The hydraulic damper of a prosthetic knee needs a rod between its piston and its upper eye. All heights count from the damper's lower pin: the chamber runs from 63 mm, where a check valve stands 1 mm proud of the floor, to the gland's nose at 122.5 mm, and the seat on the eye travels from 148.0 mm at full bend to 193.4 mm with the leg straight. The piston is 10 mm thick with an M8 × 1 thread right through, the eye has a blind M8 × 1 thread 9.5 mm deep, and the gland's guide bush, lip seal and wiper ring are for a 10 mm rod. The rod pushes with up to 7.4 kN and strokes at every step; 1,000 a year.

Length comes first, because the rod may not let the piston strike either end of the chamber. With the leg straight, the piston's top must stay below 122.5 mm, so the rod needs more than 70.9 mm between its shoulders. At full bend the piston's underside must stay above the check valve's top at 64 mm, which allows at most 74. I choose 72.5 mm, which leaves 1.6 mm at the top and 1.5 mm at the bottom.

It is turned from stainless 420, induction hardened, ground undersize, hard chromed and finish-ground to 9.98 mm over the chrome, since seal and bush run on it constantly.

Both ends carry M8 × 1 studs, 9.5 mm long for the piston and 8 mm for the eye, with 1.5 mm reliefs so that the shoulders seat fully. In the shaft, 7.4 kN on 78 mm² is 95 MPa; at the ends, shoulders and threads share the thrust. Euler's buckling load over 90 mm, about 120 kN, is far off.

The model, in CadQuery:

```python
"""Piston rod. z = 0 is the shoulder that seats on the piston's top, not the damper's lower pin; z points up to the eye."""

import cadquery as cq

EDGE = 0.4
RELIEF_W, RELIEF_DEEP = 1.5, 1.4  # thread reliefs: width, and depth on the diameter
ROD_D = 10
ROD_THREAD = 8
PISTON_H = 10
ROD_L = 72.5
ROD_STUD = 8

rod = cq.Workplane("XY").circle((ROD_D - 0.02) / 2).extrude(ROD_L).edges("%CIRCLE").chamfer(EDGE)

# the stud at each end: relief, thread, chamfered tip
for end, length in (("<Z", PISTON_H - 0.5), (">Z", ROD_STUD)):
    rod = (
        rod.faces(end).workplane()
        .circle((ROD_THREAD - RELIEF_DEEP) / 2).extrude(RELIEF_W)
        .faces(end).workplane()
        .circle(ROD_THREAD / 2).extrude(length - RELIEF_W)
        .faces(end).edges().chamfer(EDGE)
    )

result = rod
```
